- A steel side plate closes the flank of a low indoor vehicle. This part gives one of its M6 screws a thread.
- It also stiffens the free end of a 6 mm cross rib, which is 72 mm above the floor at its top.
- Measured along the vehicle (y) and up from the floor (z): screw at y = 125, z = 81; rib face at y = 187; base plate top at z = 30.
- The base plate is 8 mm thick. It and the rib end 4 mm inside this part's outer face. The base's edge has an open slot for a tenon, 30.2 mm long, with its middle at y = 145.
- The side plate is 3 mm thick and lies against this part's outer face. The screw is 14 mm long under its head.
- A kick of 500 N on the side plate may land at one screw.
- 1,200 a year.

The screw sits 62 mm away from the rib and higher than the rib's top, so the part is a small gusset that climbs from one to the other. It is laser-cut from 12 mm S355 and welded to base and rib. The screw reaches 11 mm into it, and no nut is needed behind.

The foot runs from y = 112 to 187, with a tenon 30 mm long for the base's slot. Against the rib the lug is as high as the rib, 72 mm. From there it slopes up to 96 mm, which leaves 15 mm of steel above the screw's axis.

A kick bends it the weak way, about its foot: 500 × 51/(75 × 12²/6) = 14 MPa. Only 8 mm of the foot's thickness stands on the base, and only 45 mm of its length, as the rest lies over the slot; reckoned on that alone it is 500 × 51/(45 × 8²/6) = 53 MPa, still little for S355. The thread is cut after welding, so that spatter and heat don't spoil it.

The part in FreeCAD (millimetres):

```python
"""Side lug. Takes a side plate's screw, and stiffens the cross rib's end."""

import FreeCAD as App
import Part
from FreeCAD import Vector

BASE_Z = 30
RIB = 190
RIB_T = 6
RIB_FACE = RIB + RIB_T / 2
TENON_L = 30
TENON_H = 6
LUG_T = 12
LUG_TOP = 72
SIDE_LUG = (112, 96)
CROSS_Y = 145
SIDE_SCREWS = (125, 210)
SIDE_SCREW_Z = 81


def holes(plate, points, d):
    """Round holes through the plate in hand."""
    for x, y in points:
        plate = plate.cut(Part.makeCylinder(d / 2, LUG_T + 2, Vector(x, y, -1)))
    return plate


def rounded(*corners):
    """A polygonal plate; each corner is (x, y), or (x, y, radius) if it is round."""
    points = [Vector(corner[0], corner[1], 0) for corner in corners]
    shape = Part.Face(Part.makePolygon(points + points[:1])).extrude(Vector(0, 0, LUG_T))
    for x, y, r in [corner for corner in corners if len(corner) == 3]:
        middle = Vector(x, y, LUG_T / 2)
        shape = shape.makeFillet(r, [e for e in shape.Edges if e.CenterOfMass.distanceToPoint(middle) < 0.001])
    return shape


def lug(tenon, corners, bores):
    """Stands on the base, on a tenon, and against a cross rib; y is the height above the floor. bores: {diameter: places}."""
    plate = rounded(*corners)
    plate = plate.fuse(Part.makeBox(TENON_L, 2 * TENON_H, LUG_T, Vector(tenon - TENON_L / 2, BASE_Z - TENON_H, 0)))
    plate = plate.removeSplitter()
    for d, spots in bores.items():
        plate = holes(plate, spots, d)
    return plate


(start, top), end = SIDE_LUG, RIB_FACE - RIB_T

result = lug(CROSS_Y, [(start, BASE_Z), (end, BASE_Z), (end, LUG_TOP), (2 * SIDE_SCREWS[0] - start, top, 12), (start, top, 12)], {6: [(SIDE_SCREWS[0], SIDE_SCREW_Z)]})
Part.show(result)
```
